Needed: the middle casing of a servo motor, 400 a year. It holds the stator, joins the two end pieces and sheds the heat. Distances are from its front face; its rear face is at 210.

- Stator 190.3 across and 140 long, from 52 to 192, entering from the rear; notches 6.2 wide and 2 deep at top and sides, for screws that clock and lock it against 200 N m
- End pieces: spigots 189.95 front and 191.95 rear, each 14 long with an O-ring; four M10 screws at each end, evenly on a 220 circle, the first 32° above horizontal on the right, seen from behind
- M12 screws at 88.4 to each side of the axis and 88.4 above and below need a straight path from behind, 24 across
- On top: four M6 on a 42 square centred at 32, with a 23 mm bundle of leads through its middle; an M16 x 1.5 stud, 12 long, at 102, pulled up by 1250 N
- Average heat 425 W into still air at 40 °C
- Within 110 of the axis to each side, above and below

Heat and a constant length of casing point to an aluminium extrusion, sawn and bored. Fins 2.4 mm thick at 10 mm pitch reach 108 from the axis. Screw bosses have to run the full length, and the four corners are left open for the M12 screws.

The extruded bore is 187. It stays untouched from 15 to 52, so it forms a 1.5 mm shoulder that stops the stator in the right place. The seat behind it is 190, a grip of 0.3 on the stator. Heating the casing by 140 K opens it by 0.6, and the stator drops in. The rear register is 192 wide, so the stator passes it untouched, and it is bored true once the stator is in.

The wall over the stator is 13 mm at the flat top deck, enough for the 12 mm stud. Threaded M6 holes at the top and both sides take the clocking and locking screws.

CAD program (build123d, mm):

```python
"""Housing. z runs from its front face to the rear, and y is up.

Names that end in _Y count from the motor's mounting face, which lies FLANGE_T in front of the housing's front face.
"""

from math import cos, radians, sin, tan
from build123d import *

PITCH = {3: 0.5, 4: 0.7, 5: 0.8, 6: 1.0, 10: 1.5, 12: 1.75, 16: 1.5}
TAP_RUN = 1.7  # pitches of drilled hole under a blind thread
LEAD_IN = 1.0
EDGE = 0.5
FLANGE_T = 60
TIE_PCD = 220
TIE_ANGLE = 32
FRONT_REGISTER_D, REAR_REGISTER_D = 190, 192  # the rear one is wider than the stator's seat, and is bored after shrinking
SPIGOT_H = 14
O_LEAD_IN_L, O_LEAD_IN_ANGLE = 2, 20
HOUSING_L, TUBE_D, FIN_REACH = 210, 210, 108
FIN_T, FIN_PITCH, FIN_LAST = 2.4, 10, 70
BAND_W, SIDE_FINS = 20, 6
DECK_W, DECK_FINS = 62, 4  # the underside repeats the top
BOSS_REACH = 103
RAW_BORE_D, REGISTER_L, TIE_THREAD = 187, SPIGOT_H + 1, 24
LOCK_Y = 168
KEY_Y = 246  # the tip of a screw at the mouth of the seat runs in the top notch and clocks the stator as it goes in
LEAD_Y, LEAD_HOLE_D = 92, 32
BLOCK_SCREW_PITCH, BLOCK_THREAD = 42, 11.9
LIFT_Y = 162
LIFT_STUD_D = 16
STATOR_OD = 190
STATOR_ID = 120
STACK_Y = 112
BLOCK_SCREWS = [(i * BLOCK_SCREW_PITCH / 2, LEAD_Y + j * BLOCK_SCREW_PITCH / 2) for i in (-1, 1) for j in (-1, 1)]


def polar(r, angle):
    return r * cos(radians(angle)), r * sin(radians(angle))


def circle_of(pcd, count, start=0):
    return [polar(pcd / 2, start + k * 360 / count) for k in range(count)]


TIE_HOLES = circle_of(TIE_PCD, 4, TIE_ANGLE)


def half_section(points):
    """A sketch to revolve about z, from (radius, z) corners."""
    with BuildSketch(Plane.XZ) as section:
        Polygon(*points, align=None)
    return section.sketch


def turned(outside, inside=None):
    """The half section between two profiles that run from front to rear; solid if there is no inner one."""
    return half_section([*outside, *reversed(inside or [(0, outside[0][1]), (0, outside[-1][1])])])


def on_face(z, way, points):
    """Places for holes at (x, y) on a face at z that looks along way (+1 or -1)."""
    return [Location((x, y, z), (0 if way > 0 else 180, 0, 0)) for x, y in points]


def drill_depth(d, thread):
    return thread + TAP_RUN * PITCH[d]


def tapped_hole(d, thread):
    """A blind thread at its major diameter, with the tap drill's run beneath it."""
    CounterBoreHole((d - PITCH[d]) / 2, d / 2, thread, drill_depth(d, thread))


REGISTER_FLARE = O_LEAD_IN_L * tan(radians(O_LEAD_IN_ANGLE))
SEAT_END = HOUSING_L - REGISTER_L - 2 * LEAD_IN
FRONT_REGISTER = [(FRONT_REGISTER_D / 2 + REGISTER_FLARE, 0), (FRONT_REGISTER_D / 2, O_LEAD_IN_L), (FRONT_REGISTER_D / 2, REGISTER_L)]
STATOR_SEAT = [(STATOR_OD / 2, STACK_Y - FLANGE_T), (STATOR_OD / 2, SEAT_END)]
REAR_REGISTER = [(REAR_REGISTER_D / 2, HOUSING_L - REGISTER_L), (REAR_REGISTER_D / 2, HOUSING_L - O_LEAD_IN_L), (REAR_REGISTER_D / 2 + REGISTER_FLARE, HOUSING_L)]
DECK_WALL = FIN_REACH - STATOR_OD / 2


def on_deck(x, y):
    """The place of a hole in the top deck, y behind the mounting face."""
    return Location((x, FIN_REACH, y - FLANGE_T), (-90, 0, 0))


def housing_section():
    """The extruded section: a tube, two finned sides, two finned decks and four screw bosses."""
    fin_l = FIN_REACH - STATOR_ID / 2
    with BuildSketch() as section:
        Circle(TUBE_D / 2)
        Rectangle(2 * FIN_REACH, BAND_W)
        Rectangle(DECK_W, 2 * FIN_REACH)
        for side, fins in ((0, SIDE_FINS), (90, DECK_FINS), (180, SIDE_FINS), (270, DECK_FINS)):
            with Locations(Rot(0, 0, side)):
                with Locations(*[(FIN_REACH - fin_l / 2, way * (FIN_LAST - k * FIN_PITCH)) for k in range(fins) for way in (-1, 1)]):
                    SlotOverall(fin_l, FIN_T)
                with Locations((BOSS_REACH / 2, FIN_LAST - FIN_PITCH)):
                    Rectangle(BOSS_REACH, 2 * FIN_PITCH)
        Circle(RAW_BORE_D / 2, mode=Mode.SUBTRACT)
    return section.sketch


with BuildPart() as housing:
    extrude(housing_section(), HOUSING_L)
    revolve(turned(FRONT_REGISTER), Axis.Z, mode=Mode.SUBTRACT)
    revolve(turned(STATOR_SEAT + REAR_REGISTER), Axis.Z, mode=Mode.SUBTRACT)
    with Locations(*on_face(0, -1, TIE_HOLES), *on_face(HOUSING_L, 1, TIE_HOLES)):
        tapped_hole(10, TIE_THREAD)
    with Locations(*[on_deck(x, y) for x, y in BLOCK_SCREWS]):
        tapped_hole(6, BLOCK_THREAD)
    for y, d in ((LEAD_Y, LEAD_HOLE_D), (LIFT_Y, LIFT_STUD_D), (KEY_Y, 6)):
        with Locations(on_deck(0, y)):
            Hole(d / 2, FIN_REACH / 2)
    with Locations(on_deck(0, LEAD_Y)):
        CounterSinkHole(LEAD_HOLE_D / 2, LEAD_HOLE_D / 2 + EDGE, DECK_WALL / 2, 90)
    with Locations(Location((0, 0, LOCK_Y - FLANGE_T), (0, 90, 0))):
        Hole(6 / 2)

result = housing.part
```
